First link of a hand-swung control arm, from its shoulder to its elbow. Both pivots are upright; measure from the shoulder's axis.

At the shoulder an aluminium stub rises, square tube 35 × 35 × 3. Its centre line ends at height zero, where it is cut 35° off square, facing the elbow. At the elbow stands an upright 40 mm square aluminium tube. Its near face is 435 out, and free for welding from 133 to 185 high. A 6 mm control cable comes up the stub, must stay hidden, and enters the elbow tube by a 12 mm hole in that face, 150 high. People lean on the arm: up to 173 Nm at the shoulder, in bending or twist. Outdoors; 150 machines a year, one each.

A straight tube joins the two and hides the cable. I use the stub's own section, 35 × 35 × 3 in 6061, so the mitre closes all round and the cable has a clear way.

The stub's 35° cut asks for a link that rises 20°. Over 435 mm that lifts it 158, to the middle of the free face. The length on the centre line is 435 / cos 20° = 463. One end is sawn at 35°, the other at 20°, so that it stands flat against the elbow tube. There the link covers 37 mm of the 52 available, and the cable hole lies inside its bore.

173 Nm on 3,530 mm³ bends it at 49 MPa, against about 110 for this alloy beside a weld. Two saw cuts finish it; there are no holes.

The model, in CadQuery:

```python
"""Lower link, drawn along z: its centre line starts at the origin, in the shoulder's mitre, and its underside faces +x."""

import math
import cadquery as cq


def cos(angle):
    return math.cos(math.radians(angle))


def tan(angle):
    return math.tan(math.radians(angle))


TUBE_CORNER = 1.5  # outside corner radius, in walls
LOWER_SECTION = (35, 35, 3)
REACH = 455
LINK_1_RISE = 20
BLOCK = 40
length = (REACH - BLOCK / 2) / cos(LINK_1_RISE)
start = (90 - LINK_1_RISE) / 2
end = -LINK_1_RISE

w, h, wall = LOWER_SECTION
blank = cq.Workplane("XY").workplane(offset=-w - h)
bore = (
    blank.rect(w - 2 * wall, h - 2 * wall)
    .extrude(length + 2 * (w + h))
    .edges("|Z")
    .fillet((TUBE_CORNER - 1) * wall)
)
piece = (
    blank.rect(w, h)
    .extrude(length + 2 * (w + h))
    .edges("|Z")
    .fillet(TUBE_CORNER * wall)
    .cut(bore)
)

# side view between the two mitres
mitred = (
    cq.Workplane("XZ")
    .polyline(
        [
            (-w, -w * tan(start)),
            (w, w * tan(start)),
            (w, length + w * tan(end)),
            (-w, length - w * tan(end)),
        ]
    )
    .close()
    .extrude(h, both=True)
)

result = piece.intersect(mitred)
```
